This upright carries the gear end of a three-roll, hand-cranked sheet roller; 600 a year. From the machine's centreline at bench level (y back, z up, mm), its foot stands at z 36 on M12 bolts at y ±60, and it holds two bushes, 26 × 25 long, at (-18.25, 205); a 20 mm idler shaft at (-18.2, 262.5), locked by an M8 screw from the front; a bearing block, 44 square and 52 long, at (33, 261), which swings 15° about an upright M10 screw and is oiled from above through a 4 mm hole, 12 outward of that screw and 6 behind it; and two round-topped guide blocks, 38 × 46, one moving from 3.5 below to 2 above (33, 205) on an 8 mm pin at z 184, the other 46 down from (92, 249) at 18°, both set by M10 screws. The blocks load it with 5 kN up or down and 0.95 kN down the slant, and its outer face closes a gear guard held by two M6 screws in front.

So many bores and slots in one thick wall suit a grey iron sand casting, milled and bored afterwards. The wall is 52 mm thick, which takes both 25 mm bushes end to end and the full bearing block.

The block's window is 56 mm wide: 44 cos 15° + 52 sin 15°. Its sides therefore stop the swing at 15°. The guide slots are 38.2 mm wide, with round tops. The rear one seats its block; the front one stays 0.3 mm clear, since the rolls meet first. Between the front slot and the window 8.7 mm of iron remains, the thinnest bridge in the load path.

Below the slots a pocket 37 mm deep saves about 3 kg and leaves a 15 mm wall with a 12 mm rib. It has 2° of draft and filleted floors for the mould. The foot is relieved in the middle, 11 mm high over the inner 37 mm of the wall and 4 mm through the outer 15 mm, so the frame stands on two pads under its bolts. The outer face stays plain to close the guard.

The part in CadQuery (millimetres):

```python
"""Left frame."""

from math import acos, atan2, cos, dist, radians, sin, tan
import cadquery as cq

BASE_W = 170
BASE_H = 36
ROLL_D = 54
ROLL_Y, TOP_Z, BOTTOM_Z = 33, 261, 205
FLOAT = 0.3
FRAME_T, FRAME_CHAMFER = 52, 1.5
LEFT_KNEE_Z, LEFT_BROW_Y, LEFT_TOP = 270, -29, 314
CORNER_R, CROWN_R, HEEL_R = 6, 14, 26
POCKET_W, POCKET_Z, POCKET_H, POCKET_DEPTH, POCKET_R, POCKET_DRAFT = 142, 58, 84, 37, 5, 2
RIB_W, RIB_H, FLOOR_R = 12, 17, 2.5
RELIEF_W, RELIEF_LOW, RELIEF_HIGH = 84, 4, 11
BOLT_Y = 60
SLOT_W, SLOT_PLAY, DROP = 38, 0.2, 3.5  # the slot's floor stops the bottom roll while it is still on its wedges
REAR_Y, REAR_Z, REAR_LEAN = 92, 249, 18  # the rear roll at its highest, and its slot's lean
REAR_TRAVEL = 46
REAR_BACK, REAR_UNDER = 34, 96  # from there to the frame's back and underside
GUIDE_H = 46
BLOCK_W = 44
WINDOW_R = 10.5
SWING = 15
OIL_WAY_D, OIL_WAY_X, OIL_WAY_Y = 4, 12, 6  # down through frame and block, behind the pivot screw
PIVOT_M = 10
WEDGE_Z = 184
KNOB_M = 10
KNOB_PITCH = 1.5
PINCH_STUD = 50
MODULE = 2.5
SMALL = 18
LARGE = 23
SET_M = 8
SET_SUNK = 30
COVER_SCREW_X = 9
COVER_SCREW_Z = (170, 255)
SHAFT_D = 20
BUSH_OD = 26
FRONT = -BASE_W / 2
GAP = TOP_Z - BOTTOM_Z - ROLL_D
SLOT_R = (SLOT_W + SLOT_PLAY) / 2
OVERRUN = GUIDE_H / 2 - SLOT_R  # a block's centre to that of its slot's round top, when they meet
WINDOW_W = BLOCK_W * cos(radians(SWING)) + FRAME_T * sin(radians(SWING))
WINDOW_H = BLOCK_W + SLOT_PLAY / 2
MESH, IDLER_MESH = MODULE * (SMALL + LARGE) / 2, MODULE * LARGE
TOP = (ROLL_Y, TOP_Z)
CRANK = (ROLL_Y - MESH, BOTTOM_Z)
SPAN = dist(CRANK, TOP)
IDLER_WAY = atan2(TOP_Z - BOTTOM_Z, MESH) + acos((SPAN**2 + IDLER_MESH**2 - MESH**2) / (2 * SPAN * IDLER_MESH))
IDLER = (CRANK[0] + IDLER_MESH * cos(IDLER_WAY), CRANK[1] + IDLER_MESH * sin(IDLER_WAY))
LEAN = radians(REAR_LEAN)
UP_SLOT = (0, -sin(LEAN), cos(LEAN))


def rear(down, back=0):
    """(y, z) of a point down the rear slot from the roll's highest place, and back from the slot's axis."""
    return REAR_Y + down * sin(LEAN) + back * cos(LEAN), REAR_Z - down * cos(LEAN) + back * sin(LEAN)


def bore(at, way, d, depth):
    """A hole from a point along a direction, as a solid to cut with."""
    return cq.Workplane(cq.Plane(origin=at, normal=way)).circle(d / 2).extrude(depth)


def rounded_block(centre, width, height, radius, depth, taper=0):
    """A rounded rectangle round a point in (y, z), extruded from the frame's inner face."""
    profile = cq.Sketch().rect(width, height).vertices().fillet(radius)
    return cq.Workplane("YZ").center(*centre).placeSketch(profile).extrude(-depth, taper=taper)


def frame_blank():
    """The frame's outline in (y, z), extruded and chamfered."""
    heel = rear(REAR_UNDER, REAR_BACK)
    crown = (heel[0] - (LEFT_TOP - heel[1]) * tan(LEAN), LEFT_TOP)
    hip = (-FRONT, heel[1] - (heel[0] + FRONT) * tan(LEAN))
    brow, knee = (LEFT_BROW_Y, LEFT_TOP), (FRONT, LEFT_KNEE_Z)
    corners = [(hip, CORNER_R), (heel, HEEL_R), (crown, CROWN_R), (brow, CROWN_R), (knee, CORNER_R)]
    points = [(FRONT, BASE_H), (-FRONT, BASE_H), *[point for point, _ in corners]]
    blank = cq.Workplane("YZ").polyline(points).close().extrude(-FRAME_T)
    for point, radius in corners:
        corner = cq.selectors.NearestToPointSelector((-FRAME_T / 2, *point))
        blank = blank.edges("|X").edges(corner).fillet(radius)
    return blank.faces("|X").edges().chamfer(FRAME_CHAMFER)


def guide_slot(top, travel, lean):
    """Round at the top, and flat in the floor."""
    length = OVERRUN + travel + GUIDE_H / 2
    across = (0, cos(radians(lean)), sin(radians(lean)))
    return (
        cq.Workplane(cq.Plane(origin=(0, *top), xDir=across, normal=(1, 0, 0)))
        .moveTo(-SLOT_R, 0)
        .threePointArc((0, SLOT_R), (SLOT_R, 0))
        .lineTo(SLOT_R, WINDOW_R - length)
        .tangentArcPoint((-WINDOW_R, -WINDOW_R))
        .lineTo(WINDOW_R - SLOT_R, -length)
        .tangentArcPoint((-WINDOW_R, WINDOW_R))
        .close()
        .extrude(-FRAME_T)
    )


def frame_holes():
    """The holes in a frame's edges: place, direction, drill, its depth, thread, its depth."""
    x, back = -FRAME_T / 2, (0, 1, 0)
    foot, under = POCKET_Z - BASE_H + 8, REAR_UNDER - REAR_TRAVEL - OVERRUN - SLOT_R + 6
    roof = LEFT_TOP - TOP_Z - BLOCK_W / 2 + 4
    holes = [((x, y, BASE_H), (0, 0, 1), 10.2, foot, 12, foot - 2) for y in (-BOLT_Y, BOLT_Y)]
    holes += [((x, FRONT, WEDGE_Z), back, KNOB_M - KNOB_PITCH, ROLL_Y - FRONT - 4, KNOB_M, PINCH_STUD - 4),
              ((x, *rear(REAR_UNDER)), UP_SLOT, KNOB_M - KNOB_PITCH, under + 2, KNOB_M, under),
              ((x, ROLL_Y, LEFT_TOP), (0, 0, -1), 8.5, roof + 2, PIVOT_M, roof),
              ((x - OIL_WAY_X, ROLL_Y + OIL_WAY_Y, LEFT_TOP), (0, 0, -1), OIL_WAY_D, roof, 0, 0),
              ((x, FRONT, IDLER[1]), back, 8.5, SET_SUNK, 0, 0),
              ((x, FRONT, IDLER[1]), back, 6.8, IDLER[0] - FRONT, SET_M, IDLER[0] - FRONT - 4)]
    holes += [((COVER_SCREW_X - FRAME_T, FRONT, z), back, 5, 20, 6, 16) for z in COVER_SCREW_Z]
    return holes


# What is cast into the inner face: the ribbed pocket and the foot relief
pocket_centre = (0, POCKET_Z + POCKET_H / 2)
rib = (
    cq.Workplane("YZ", origin=(-POCKET_DEPTH, *pocket_centre))
    .rect(RIB_W, 2 * POCKET_H)
    .extrude(RIB_H, taper=POCKET_DRAFT)
)
pocket = (
    rounded_block(pocket_centre, POCKET_W, POCKET_H, POCKET_R, POCKET_DEPTH, POCKET_DRAFT)
    .cut(rib)
    .edges("<X")
    .fillet(FLOOR_R)
)
relief = (
    rounded_block((0, BASE_H), RELIEF_W, 2 * RELIEF_HIGH, CORNER_R, POCKET_DEPTH, POCKET_DRAFT)
    .edges("<X")
    .fillet(FLOOR_R)
)

# What goes right through
foot_relief = rounded_block((0, BASE_H + RELIEF_LOW - RELIEF_HIGH), RELIEF_W - CORNER_R, 2 * RELIEF_HIGH, POCKET_R, FRAME_T)
pivot_window = rounded_block((ROLL_Y, TOP_Z + (WINDOW_H - BLOCK_W) / 2), WINDOW_W, WINDOW_H, WINDOW_R, FRAME_T)

frame = (
    frame_blank()
    .cut(pocket)
    .cut(relief)
    .cut(foot_relief)
    .cut(pivot_window)
    .cut(guide_slot((ROLL_Y, BOTTOM_Z + GAP + FLOAT + OVERRUN), DROP + GAP + FLOAT, 0))
    .cut(guide_slot(rear(-OVERRUN), REAR_TRAVEL, REAR_LEAN))
    .cut(bore((0, *CRANK), (-1, 0, 0), BUSH_OD, FRAME_T))
    .cut(bore((0, *IDLER), (-1, 0, 0), SHAFT_D, FRAME_T))
)
for at, way, drill, depth, thread, thread_depth in frame_holes():
    frame = frame.cut(bore(at, way, drill, depth))
    if thread:
        frame = frame.cut(bore(at, way, thread, thread_depth))

result = frame
```
